- This barrel joins a lamp mount to a swivelling front and holds the condenser lens between them.
- Datum: the shoulder that seats on the mount ring, z = 0, with z forward.
- Mount ring: female M86×1, 8 mm deep, front face 90.5 mm across.
- Condenser: 75 mm across, rim 3 mm thick with its front face at z = 40.3, and a 70 mm dome pointing forward. It goes in from the rear.
- Condenser retainer: M78×1 ring, 6 mm long, with its front face at z = 35.7.
- Condenser cushion: a 71×2 mm silicone O-ring, squeezed to 1.6 mm between the retainer and the condenser's rim.
- Front: a union ring with an M86×1 spigot 7.5 mm long seats at z = 52. It traps a flange 12.5 mm long and 81.85 mm across, whose front face is held at z = 56. The flange needs 0.2 mm of end play.
- Load: 39 N·m of bending at z = 0.
- Heat from a 100 W LED; stray light must be absorbed.
- Yearly need: 3,000.

Everything here is concentric, so the barrel is turned from 6061 tube and anodised black. The lamp end is cut first; then its thread is gripped for the outside and the front.

One 3 mm rib does two jobs. Its rear face, at z = 40.3, seats the condenser; its front face, at z = 43.3, is the flange's rear stop and leaves the 0.2 mm of end play. Its 71 mm bore passes the 70 mm dome and still catches the 75 mm rim.

The lens bore is 75.2 mm, for easy entry. Behind the retainer's thread the bore opens to 82 mm, so lens and ring pass freely.

The weakest section is the rear thread's relief, 84.5 mm outside and 82 mm inside. Its 1.25 mm wall has a section modulus of about 6,700 mm³, so 39 N·m gives 6 MPa.

The part in CadQuery (millimetres):

```python
"""Rear barrel."""

import cadquery as cq


class Thread:
    def __init__(self, d, pitch, relief):
        self.d, self.pitch, self.relief = d, pitch, relief  # metric fine, with the width of its relief groove


BARREL_THREAD = Thread(86, 1, 2)
RETAINER_THREAD = Thread(78, 1, 2)
THREAD_L = 8  # of the rear spigot and of the retainer's socket
EDGE = 0.3
GLASS_PLAY = 0.2
BARREL_D, BARREL_L = 89.5, 52
BARREL_BORE, RIB_BORE, RIB_T = 82, 71, 3
CONDENSER_D = 75
CONDENSER_RIM = 3
CUSHION_GAP = 1.6
SHOULDER_SEAT = 4
FLANGE_L = 12.5
END_PLAY = 0.2
RIB_DEPTH = FLANGE_L - SHOULDER_SEAT + END_PLAY
RIB_Z = BARREL_L - RIB_DEPTH - RIB_T
RETAINER_SEAT = RIB_Z - CONDENSER_RIM - CUSHION_GAP


def boss(d, z0, z1):
    return cq.Workplane("XY", origin=(0, 0, z0)).circle(d / 2).extrude(z1 - z0)


def rims(body, *places):
    """The circular edges at these (diameter, z)."""
    return body.edges("%CIRCLE").filter(
        lambda e: any(abs(2 * e.radius() - d) + abs(e.Center().z - z) < 0.01 for d, z in places)
    )


def neck_d(thread):
    return thread.d - 1.5 * thread.pitch


def undercut_d(thread):
    return thread.d + 0.4


def spigot(thread, shoulder, end):
    """An outside thread with its relief at the shoulder and its chamfer at the end."""
    relief_end = shoulder + (thread.relief if end > shoulder else -thread.relief)
    body = boss(neck_d(thread), shoulder, end).union(boss(thread.d, relief_end, end))
    return rims(body, (thread.d, end)).chamfer(0.6 * thread.pitch)


def socket(thread, mouth, floor):
    """An inside thread with its relief at the floor."""
    relief_end = floor + (thread.relief if mouth > floor else -thread.relief)
    return boss(thread.d, mouth, floor).union(boss(undercut_d(thread), floor, relief_end))


barrel = (
    boss(BARREL_D, 0, BARREL_L)
    .union(spigot(BARREL_THREAD, 0, -THREAD_L))
    .cut(boss(RIB_BORE, -THREAD_L, BARREL_L))
    .cut(boss(BARREL_BORE, -THREAD_L, RETAINER_SEAT - THREAD_L))
    .cut(socket(RETAINER_THREAD, RETAINER_SEAT - THREAD_L, RETAINER_SEAT))
    .cut(boss(CONDENSER_D + GLASS_PLAY, RETAINER_SEAT, RIB_Z))
    .cut(socket(BARREL_THREAD, BARREL_L, RIB_Z + RIB_T))
)
barrel = rims(
    barrel,
    (BARREL_D, 0),
    (BARREL_D, BARREL_L),
    (BARREL_BORE, -THREAD_L),
    (RIB_BORE, RIB_Z),
    (RIB_BORE, RIB_Z + RIB_T),
).chamfer(EDGE)

result = barrel
```
